- One of the two side plates of a crank, the one next to the gearbox. It sets the crank's radius and angle, so that the pins of two cranks on one shaft lie on one axis.
- Datum: shaft axis; 0° points to the crank pin, 140 mm away.
- Hub: nose 54.97 mm in diameter; eight M8 screws on a 37 mm radius, the first at 0°; a 6 mm dowel on the same radius at 157.5°.
- Bearing housing at the pin: spigot 34.97 mm in diameter and 5 mm long; six M8 screws on a 25 mm radius, the first at 30°.
- Both neighbours enter from the same side. The hub's body is 90 mm across, the housing's 65 mm.
- At the drive's limit a crank carries 406 N m, shared by its two plates.
- Indoors; 240 a year.

Accuracy matters more than strength here. The profile is a 6 mm S355 laser blank, but a laser edge can't locate a hub, so both bores are left with stock. They are then finished to 55 and 35 mm in one set-up with the bolt circles and the dowel hole. One clamping fixes the 140 mm radius and the angle together.

The outline follows its neighbours: 90 mm round the hub, 67 mm round the housing, with straight tangents between. Across the hub the 55 mm bore and two bolt holes leave 18 mm of width. Half of 406 N m gives about 65 N/mm² in bending there.

Bolt holes are 8.5 mm, close for M8, yet they only clamp; nose, spigot and dowel locate. The dowel hole is 6.02 mm, a light sliding fit. Chamfers of 0.5 mm lead nose and spigot in, and the 6 mm plate takes the whole 5 mm spigot.

CAD program (build123d, mm):

```python
"""Inner crank plate. Its two bores take the hub's nose and the housing's spigot, and set the crank's radius; the dowel sets its angle."""

from math import asin, cos, degrees, radians, sin
from build123d import *

CRANK = 140
BOLT_HOLE = 8.5  # M8, close
CRANK_PLATE = 6
HUB_D, HUB_NOSE, HUB_BOLT_R, HUB_BOLTS = 90, 55, 37, 8
EYE_D = 67
EYE_BOLT_R = 25
EYE_BOLTS = 6
SPIGOT_D = 35
DOWEL_D = 6
DOWEL_ANGLE = 157.5
DOWEL_FIT = 0.02
LEAD_IN = 0.5


def polar(radius, angle):
    return radius * cos(radians(angle)), radius * sin(radians(angle))


def both(half):
    """Points on the +y side, and their mirror images in the order that closes an outline."""
    return [*half, *((x, -y, *r) for x, y, *r in reversed(half) if abs(y) > 1e-6)]


def ring(radius, count, start=0):
    return [polar(radius, start + 360 * k / count) for k in range(count)]


def holes(points, d):
    """Round holes in the sketch that is open."""
    with Locations(*points):
        Circle(d / 2, mode=Mode.SUBTRACT)


def drill(plane, points, d, depth):
    """Round holes in the part that is open, from a plane along its normal."""
    with BuildSketch(plane) as sketch:
        with Locations(*points):
            Circle(d / 2)
    extrude(sketch.sketch, amount=depth, dir=plane.z_dir, mode=Mode.SUBTRACT)


HUB_POINTS, EYE_POINTS = ring(HUB_BOLT_R, HUB_BOLTS), ring(EYE_BOLT_R, EYE_BOLTS, 180 / EYE_BOLTS)
CRANK_POINTS = HUB_POINTS + [(CRANK + x, y) for x, y in EYE_POINTS]
DOWEL_AT = polar(HUB_BOLT_R, DOWEL_ANGLE)


def crank_plate(centre_hole, eye_hole, drilled=True):
    with BuildPart() as plate:
        with BuildSketch():
            slant = degrees(asin((HUB_D - EYE_D) / 2 / CRANK))
            hub, eye = polar(HUB_D / 2, 90 - slant), polar(EYE_D / 2, 90 - slant)
            Polygon(*both([(CRANK + eye[0], eye[1]), hub]), align=None)
            Circle(HUB_D / 2)
            with Locations((CRANK, 0)):
                Circle(EYE_D / 2)
            holes([(0, 0)], centre_hole)
            holes([(CRANK, 0)], eye_hole)
            if drilled:
                holes(CRANK_POINTS, BOLT_HOLE)
        extrude(amount=CRANK_PLATE)
    return plate.part


with BuildPart() as plate:
    add(crank_plate(HUB_NOSE, SPIGOT_D))
    chamfer([e for e in plate.edges().group_by(Axis.Z)[-1] if e.is_closed and e.radius > BOLT_HOLE], LEAD_IN)
    drill(Plane.XY, [DOWEL_AT], DOWEL_D + DOWEL_FIT, CRANK_PLATE)

result = plate.part
```
